Two parallel 12 mm tubes, 149 mm between axes, carry the sockets into which a drone's four 10 mm posts are lowered, and at each end of the pair something has to fix that distance. Both tubes end in the same plane with an M4 thread on the axis, and the socket blocks round them, 15.2 mm across with a 12.2 mm bore, end in that plane too and need a face to butt on. The posts have only 0.3 mm of play in their sockets; the place is open to dew and to hands, and the order is for 50 a year.

The distance between two holes is the whole job, and a laser holds it without a jig. I cut a flat bar from 2 mm 5052 sheet.

The outline is a slot shape, 12 mm wide and 161 mm long, so its round ends follow the tubes. Between the tubes the bar crosses the rims of both socket blocks, and this is the face that they butt on and are placed by.

The two holes are 4.5 mm at 149 mm centres. That leaves the M4 screws 0.25 mm each way, so the pair can settle with the posts in their sockets before the screws are tightened.

Tumbling takes the burr off edges that hands will meet, and anodising keeps off the dew. There is no bend: the screws clamp the bar flat on the tube ends.

The part in CadQuery (millimetres):

```python
"""End bar."""

import math
import cadquery as cq

M4_CLEAR = 4.5
POST_R = 149
MOUNT_RAIL_X = POST_R * math.cos(math.radians(60))
MOUNT_RAIL_D = 12
END_BAR_T = 2


def both(x, y):
    return [(-x, y), (x, y)]


result = (
    cq.Workplane("XY")
    .slot2D(2 * MOUNT_RAIL_X + MOUNT_RAIL_D, MOUNT_RAIL_D)
    .pushPoints(both(MOUNT_RAIL_X, 0))
    .circle(M4_CLEAR / 2)
    .extrude(END_BAR_T)
)
```
